We need the piece that ties a centring bar's end to its drive belt. The bar pushes a landed drone across a deck.

Datum: base of the guide rail, under the carriage's middle; x along travel, y outward, z up.
- The bar's end plate has its underside at z 28 and covers x ±22, y -48 to 31. It has two 3.4 mm holes at x ±12, y 25.
- The belt is HTD 5M, 15 mm wide, from y 34.5 to 49.5. Grip its lower run: backing from z 4.1 to 5.8, teeth upward. The belt is open, and its two cut ends may meet in your piece.
- The upper run passes over the same strip, with its backing from z 30.2.
- The rail's beam has its top at z 0 and its edge at y 20. A sensor on its side reaches y 31, with its top at z -5.

A jammed bar can put 400 N along the belt. The place is sheltered but damp. 240 a year.

The clamp must drop from the end plate to the lower run, pass the beam's edge and leave the upper run free. That makes a cranked shape with tooth pockets, which powder-printed PA12 gives in one piece without tooling.

The foot lies under the end plate and ends at y 34, half a millimetre short of the belts. Two 2.3 mm pilot holes, 8 mm deep, take tapping screws through the plate. The jaw reaches down to z -4 only outside y 32, so it passes the sensor.

The belt lies in a slit 1.72 mm high, open outward so that it slides in from the side. Eight pockets at 5 mm pitch give each cut end four teeth. With about 2 mm of tooth height, 400 N / (4 x 15 x 2 mm2) = 3.3 MPa. One screw at y 53, just outside the belt, pinches the slit; its hole is 3.2 mm in the upper jaw and 2.3 mm in the lower.

CAD program (CadQuery, mm):

```python
"""Lower clamp."""

import math
import cadquery as cq

SIDES = (1, -1)
CARRIAGE_H = 28
SHAFT_H = 18
BELT_OFF, BELT_W, PULLEY_R = 42, 15, 16 * 5 / (2 * math.pi)  # HTD 5M, 16 teeth
BELT_IN, BELT_OUT = PULLEY_R - 0.57, PULLEY_R + 1.15
END_PLATE = (40, -48, 31)
CLAMP_SCREWS = [(s * 12, 25) for s in SIDES]

CLAMP_TOPS, CLAMP_H, CLAMP_PINCH = {1: 37, -1: 11}, 15, BELT_OFF + BELT_W / 2 + 3.5
run = -1

width, near, far = END_PLATE[0] + 1, END_PLATE[2] + 0.5, CLAMP_PINCH + 4
top = CLAMP_TOPS[run]
belt_edge = BELT_OFF - BELT_W / 2 - 0.2

# side profile, across the full width
clamp = (
    cq.Workplane("YZ")
    .polyline([
        (21, 8),
        (near - 4, 8),
        (near - 4, 0.8),
        (near + 0.5, 0.8),
        (near + 0.5, top - CLAMP_H),
        (far, top - CLAMP_H),
        (far, top),
        (near + 2.5, top),
        (near + 2.5, CARRIAGE_H),
        (21, CARRIAGE_H),
    ])
    .close()
    .extrude(width / 2, both=True)
)

# belt slot and its teeth
belt = (
    cq.Workplane("XY", origin=(0, belt_edge, SHAFT_H + run * BELT_OUT))
    .box(width, far - belt_edge, BELT_OUT - BELT_IN, centered=(True, False, False))
)
teeth = (
    cq.Workplane("XZ", origin=(0, far, SHAFT_H + run * (BELT_IN - 0.6)))
    .rarray(5, 1, 8, 1)
    .circle(3.2 / 2)
    .extrude(far - belt_edge)
)

# carriage screws, then the pinch screw with its clearance above the belt
screws = (
    cq.Workplane("XY", origin=(0, 0, CARRIAGE_H))
    .pushPoints(CLAMP_SCREWS)
    .circle(2.3 / 2)
    .extrude(-8)
)
pinch = (
    cq.Workplane("XY", origin=(0, CLAMP_PINCH, -CLAMP_H))
    .circle(2.3 / 2)
    .extrude(40 + CLAMP_H)
)
clearance_z = SHAFT_H + run * PULLEY_R
clearance = (
    cq.Workplane("XY", origin=(0, CLAMP_PINCH, clearance_z))
    .circle(3.2 / 2)
    .extrude(40 - clearance_z)
)

result = clamp.cut(belt).cut(teeth).cut(screws).cut(pinch).cut(clearance)
```
